A linear guide steadies the lift of a robot, inside a narrow oval cover. The guide's rail needs an upright support.

Datum: top of the stand (z = 0), the rail's centreline (x = 0) and its mounting face (y = 0, positive away from the rail).

- Rail: 375 × 12 × 8 mm, from z = 1; fifteen M4 threads in its back, 25 mm apart, the first at z = 13.5.
- Stand: M5 screws from below at x = ±14, y = 6, with a 4 mm dowel between them.
- Head plate: M4 threads in its edge, at x = ±9, z = 404.
- Cover: its inside lies at y = 5.8 above z = 133; below that there is room to y = 15. Its lid is at z = 410.
- Load: a moment of 22 N m in the plane of the mounting face, anywhere along the rail.
- 120 are built each year.

The cover leaves 5.8 mm behind the rail, so the post is a 5 mm strip, and stiffness has to come from its width. The moment acts in the plane of the strip, where width counts most. At 44 mm it sees 22,000 / (5 × 44² / 6) = 14 MPa.

Five millimetres can't take M5 threads in the lower end. There the cover is wider, so the lowest 30 mm are 12 mm thick and hold two threads and the dowel. The top is screwed to the head plate, so the post is held at both ends.

The rail is fastened from behind through every one of its fifteen threads. These screws and the two at the top are countersunk, and their heads lie 0.22 mm under the surface, clear of the cover.

I mill it from 6061 bar, with the rail's face as the reference. The length of 409.5 mm stays 0.5 mm under the lid.

The model, in CadQuery:

```python
"""Rail post. It lies flat on the face that carries the rail: x here is the brief's z, y its x, and z its y."""

import cadquery as cq

PITCH = {3: 0.5, 4: 0.7, 5: 0.8, 6: 1.0, 10: 1.5}
CLEAR = {3: 3.4, 4: 4.5, 5: 5.5, 6: 6.6, 10: 11}
COUNTERSINK = 9.4
DOWEL, DOWEL_LENGTH = 4, 12
DOWEL_DEPTH = DOWEL_LENGTH / 2 + 0.5


def pair(points):
    """The points and their mirror images across y = 0."""
    return [(x, s * y) for x, y in points for s in (1, -1)]


STAND_TOP = 404
COLUMN_TOP = 804
HEAD_T = 10
COLUMN_H = COLUMN_TOP - STAND_TOP
HEAD_TOP = COLUMN_TOP + HEAD_T
RAIL_BOTTOM = STAND_TOP + 1
RAIL_SIZE = (375, 12, 8)
RAIL_PITCH = 25
RAIL_HOLES = [(RAIL_PITCH * (k + 0.5), 0) for k in range(RAIL_SIZE[0] // RAIL_PITCH)]
MAST_SIZE, MAST_FOOT, MAST_SCREW_Y = (HEAD_TOP - 0.5 - STAND_TOP, 44, 5), (30, 12), 14  # the rail's post; its foot's length and thickness
MAST_TOP_SCREWS = pair([(COLUMN_H + 4, 9)])


def countersunk(post, points, z, x=0):
    top = cq.Workplane("XY", origin=(x, 0, z))
    return post.copyWorkplane(top).pushPoints(points).cskHole(CLEAR[4], COUNTERSINK, 90)


def tapped(post, plane, points, size, depth):
    return (
        post.copyWorkplane(plane)
        .pushPoints(points)
        .cboreHole(size - PITCH[size], size, depth, depth + 2 * PITCH[size])
    )


def dowelled(post, plane, points):
    return (
        post.copyWorkplane(plane)
        .pushPoints(points)
        .cboreHole(DOWEL - 0.2, DOWEL, DOWEL_DEPTH, DOWEL_DEPTH + 0.5)
    )


def make_rail_post():
    length, width, thickness = MAST_SIZE
    foot_length, foot_thickness = MAST_FOOT
    rail_x = RAIL_BOTTOM - STAND_TOP

    post = (
        cq.Workplane("XY")
        .box(length, width, thickness, centered=(False, True, False))
        .union(cq.Workplane("XY").box(foot_length, width, foot_thickness, centered=(False, True, False)))
    )
    post = countersunk(post, RAIL_HOLES[1:], thickness, rail_x)
    post = countersunk(post, RAIL_HOLES[:1], foot_thickness, rail_x)
    post = countersunk(post, MAST_TOP_SCREWS, thickness)

    foot_end = cq.Workplane("ZY", origin=(0, 0, foot_thickness / 2))
    post = tapped(post, foot_end, pair([(0, MAST_SCREW_Y)]), 5, 12)
    return dowelled(post, foot_end, [(0, 0)])


result = make_rail_post()
```
